A truck's drive wheel floats up and down on two upright rods, and a spring on each presses it to the floor. This part closes the top of one rod. Datum: the rod's top end; heights in mm.

- Rod: 25 diameter, tapped M12, 30 deep.
- Spring: 60 outside, 42 inside, 120 long when free. In use its top is at +6 and its foot at −93.2, and it pushes with 1.75 kN.
- The spring's lower seat carries a ring 38 across, whose top is at −81.2. It may rise 10 and must then be stopped.
- A fixed plate lies above at +20, with two 10 mm holes 48 apart for M6 screws.
- The spring must be compressed at assembly with hand tools only, before the plate goes in.
- 600 a year.

All surfaces but two small holes share one axis, so the cap is turned from free-cutting steel.

Its flange, 62 mm across and 14 mm thick, holds the spring's top and fills the space up to the plate. An M12 bolt, sunk 13 mm deep so that the plate can slide in over it, pulls the cap down on the rod. Through the 7 mm floor, a 35 mm bolt reaches 28 mm into the rod. The spring has to be drawn down 20.8 mm, so the bolt already has 7 mm of thread while the spring is free. No press is needed.

A skirt 38 mm across hangs 77 mm down inside the spring. It ends at −71.2, and so meets the rising seat after exactly 10 mm. Its 25.5 mm bore slips over the rod. Two tapped M6 holes, 48 mm apart, take the plate's screws.

The part in build123d (millimetres):

```python
"""Spring cap. Its sunk bolt takes the rod's thread while the spring is still free, and draws it down; the fixed plate then slides in over it. The skirt stops the spring's lower seat at its highest.

Z points up from the flange's underside, where the spring's top bears; the rod's top end lies at z = -6.
"""

import math
from build123d import *

T3 = 3.04
T6 = 6.35
T13 = 12.7
CLEAR = {3: 3.4, 4: 4.5, 5: 5.5, 6: 6.6, 8: 9, 10: 11, 12: 13.5}  # clearance holes, ISO 273 medium
SIDES = (1, -1)
CASTER_H = 165
SHELF_Z = CASTER_H + T3
SHELF_TOP = SHELF_Z + T13
TRAY_Z = 635
GUIDE_D = 25
FLOAT = 10
SOCKET_H = 16
FLANGE_T = 6
CAP_T, CAP_SINK_D, CAP_SINK, CAP_FLOOR = 14, 20, 13, 7
SLEEVE_H = 290
SEAT_GUIDE = 12
STAY_Z = TRAY_Z - T13 - T6
GUIDE_TOP = STAY_Z - CAP_SINK - CAP_FLOOR
CAP_Z = STAY_Z - CAP_T
SLEEVE_Z = SHELF_TOP + SOCKET_H + FLOAT
SLEEVE_TOP = SLEEVE_Z + SLEEVE_H
SPRING_Z = SLEEVE_TOP + FLANGE_T


def rounded(face, corners):
    """The face with each corner (x, y, radius) rounded."""
    for corner in corners:
        if len(corner) > 2 and corner[2]:
            face = face.fillet_2d(corner[2], [min(face.vertices(), key=lambda v: math.dist((v.X, v.Y), corner[:2]))])
    return face


def outline(corners):
    """A face through corners (x, y) or (x, y, radius)."""
    return rounded(Face(Wire.make_polygon([c[:2] for c in corners])), corners)


def boss(diameter, z0, z1, points=((0, 0),), plane=Plane.XY, mode=Mode.ADD):
    """Round bosses on the open part, from z0 to z1 along the plane's normal."""
    with BuildSketch(plane.offset(z0)) as sketch:
        with Locations(*points):
            Circle(diameter / 2)
    extrude(sketch.sketch, amount=z1 - z0, mode=mode)


def bore(diameter, z0, z1, points=((0, 0),), plane=Plane.XY):
    boss(diameter, z0, z1, points, plane, Mode.SUBTRACT)


def turned(corners, mode=Mode.ADD, plane=Plane.XY):
    """Revolves the half section (radius, z) about the plane's normal, on the open part."""
    with BuildSketch(Plane(plane.origin, x_dir=plane.x_dir, z_dir=-plane.y_dir)) as sketch:
        add(outline(corners))
    revolve(sketch.sketch, Axis(plane.origin, plane.z_dir), mode=mode)


CAP_HOLES = [(0, s * 24) for s in SIDES]

skirt, inner = CAP_Z - (SPRING_Z + SEAT_GUIDE + FLOAT), GUIDE_D / 2 + 0.25
with BuildPart() as cap:
    turned([(inner, -skirt), (18, -skirt), (19, 1 - skirt), (19, 0), (31, 0), (31, CAP_T - 1), (30, CAP_T), (0, CAP_T), (0, GUIDE_TOP - CAP_Z), (inner, GUIDE_TOP - CAP_Z)])
    with Locations((0, 0, CAP_T)):
        CounterBoreHole(CLEAR[12] / 2, CAP_SINK_D / 2, CAP_SINK)
    bore(6, 0, CAP_T, CAP_HOLES)

result = cap.part
```
